- Two joined laser beams, 633 nm and about 2 mm across, reach a receiver. This part lets only their middle through, so that fringes survive when a distant mirror tilts.
- Aim: at 400 µrad of mirror tilt, which sets the beams 800 µrad apart, a quarter of the signal remains.
- Datum: bench top, 1 mm ahead of the receiver's glass; x towards the oncoming light.
- Beam axis: y 0, z 5.
- Bench threads: M2.5 at x 4.5, y ±4; screws 4 mm long, which need about 3.5 mm of thread.
- Room: glass at x -1 and x 10.5; 9 mm free to each side; lid at z 15.
- Light that does not pass must not be thrown back brightly.
- Indoor air, 15 to 30 °C; 150 pieces a year.

The hole size settles this part. For an evenly lit hole of 0.6 mm, x = π · 0.6 · 0.0008 / 0.000633 = 2.4 and the contrast 2J₁(x)/x is 0.44, above the quarter asked. But the tilted beam also walks off the hole, by 0.8 mm for each metre from mirror to stop. With a beam of 1 mm radius the signal is 0.44 · exp(-(0.8 · L)²), L in metres, which falls to the quarter at about 0.9 m. For a mirror farther off the part as drawn misses the aim: at 1 m it leaves 0.23. A hole of 0.4 mm, with a contrast of 0.72, would reach about 1.3 m. A larger hole passes more light but loses contrast.

An angle of 0.5 mm stainless sheet stands 1 mm in front of the glass. It is laser-cut, bent with an inside radius of 0.5 mm and, once drilled, blackened. The screws keep 3.5 mm of their length for the bench.

The upright is 16 mm wide and 9 mm high, so it shades the whole beam and its fringes of stray light. The foot is 8.5 mm long and ends 2 mm before the next prism.

Bending would shift a hole cut in the flat. The 0.6 mm hole is therefore drilled after bending, in a jig that measures 5 mm up from the foot.

The model, in OpenSCAD:

```openscad
// Aperture stop. Gives all four photodiodes the same small piece of the wavefront, so that at least a quarter of the signal is left at 400 microradians of mirror tilt, up to 0.9 m from the mirror.

$fn = 96;
eps = 0.01;

CLEAR_2_5 = 2.9;
BASE_Z = 4.5;  // height of the head's underside; it cancels out, as the beam lies PRISM / 2 above the bench
BEAM_Z = BASE_Z + 21;
PRISM = 10;
OPTICS_Z = BEAM_Z - PRISM / 2;
STOP_L = 8.5;
STOP_W = 16;
STOP_H = 9;
STOP_T = 0.5;
STOP_HOLE = 0.6;
STOP_SCREWS = [[4.5, -4], [4.5, 4]];

function arc(c, r, a0, a1, n = $fn / 4) =
    [for (i = [0 : n]) let (a = a0 + (a1 - a0) * i / n) c + r * [cos(a), sin(a)]];

module section() {
    bend = [2 * STOP_T, 2 * STOP_T];
    polygon(concat(
        [[STOP_L, 0], [STOP_L, STOP_T]],
        arc(bend, STOP_T, 270, 180),
        [[STOP_T, STOP_H], [0, STOP_H]],
        arc(bend, 2 * STOP_T, 180, 270)
    ));
}

module stop() {
    difference() {
        rotate([90, 0, 0])
            linear_extrude(STOP_W, center = true)
                section();
        for (p = STOP_SCREWS)
            translate([p[0], p[1], -eps])
                cylinder(d = CLEAR_2_5, h = STOP_T + 2 * eps);
        translate([-eps, 0, BEAM_Z - OPTICS_Z])
            rotate([0, 90, 0])
                cylinder(d = STOP_HOLE, h = STOP_T + 2 * eps);
    }
}

stop();
```
